Behind this part sits an optical read head that a fitter aligns once and a service engineer may reach years later. The head lies in a pocket 76 mm long and 26 mm high in the flat side of a cast foot. We need something that closes the pocket against chips and mist and comes off quickly.

With the pocket's centre as datum, there are two M4 threads, 8 mm deep, at 44 mm to each side on the long axis. The foot's lower edge is 22 mm below the centre, a screw recess begins 30 mm above it, and the foot ends 60 mm to one side. It carries no load beyond a knock from a hand. The foot is painted, and the part should match. Quantity: 300 a year.

A flat cover is enough, since the pocket's surround is flat and nothing loads it. It is laser cut from 2 mm 5052 sheet, tumbled to take off the sharp edges, and powder coated to match the foot.

At 102 x 36 mm it overlaps the pocket by 13 mm at each end and 5 mm above and below. That keeps it 4 mm from the foot's lower edge, 12 mm from the screw recess and 9 mm from the foot's end. The two 4.5 mm holes are 88 mm apart, outside the pocket, with 4.75 mm of sheet beyond each. Two screws free the whole pocket for the engineer. The corners have a 4 mm radius.

The part in FreeCAD (millimetres):

```python
"""Access plate."""

import FreeCAD as App
import Part
from FreeCAD import Vector

Z = Vector(0, 0, 1)
SIDES = (-1, 1)
CLEARANCE = {3: 3.4, 4: 4.5, 5: 5.5, 6: 6.6, 8: 9}
PLATE = 2


def clearance(tapped, grip):
    """The holes in a piece of thickness grip that is screwed onto these tapped ones."""
    return [Part.makeCylinder(CLEARANCE[d] / 2, grip + 2, at - Z) for at, d in tapped]


ACCESS_SIZE = (102, 36, 4)
ACCESS_HOLES = [(Vector(s * 44, 0, 0), 4) for s in SIDES]


def rounded(size, thickness):
    length, width, radius = size
    box = Part.makeBox(length, width, thickness, Vector(-length / 2, -width / 2, 0))
    corners = [e for e in box.Edges if e.BoundBox.ZLength > thickness / 2]
    return box.makeFillet(radius, corners)


plate = rounded(ACCESS_SIZE, PLATE)
plate = plate.cut(clearance(ACCESS_HOLES, PLATE))

result = plate
Part.show(result)
```
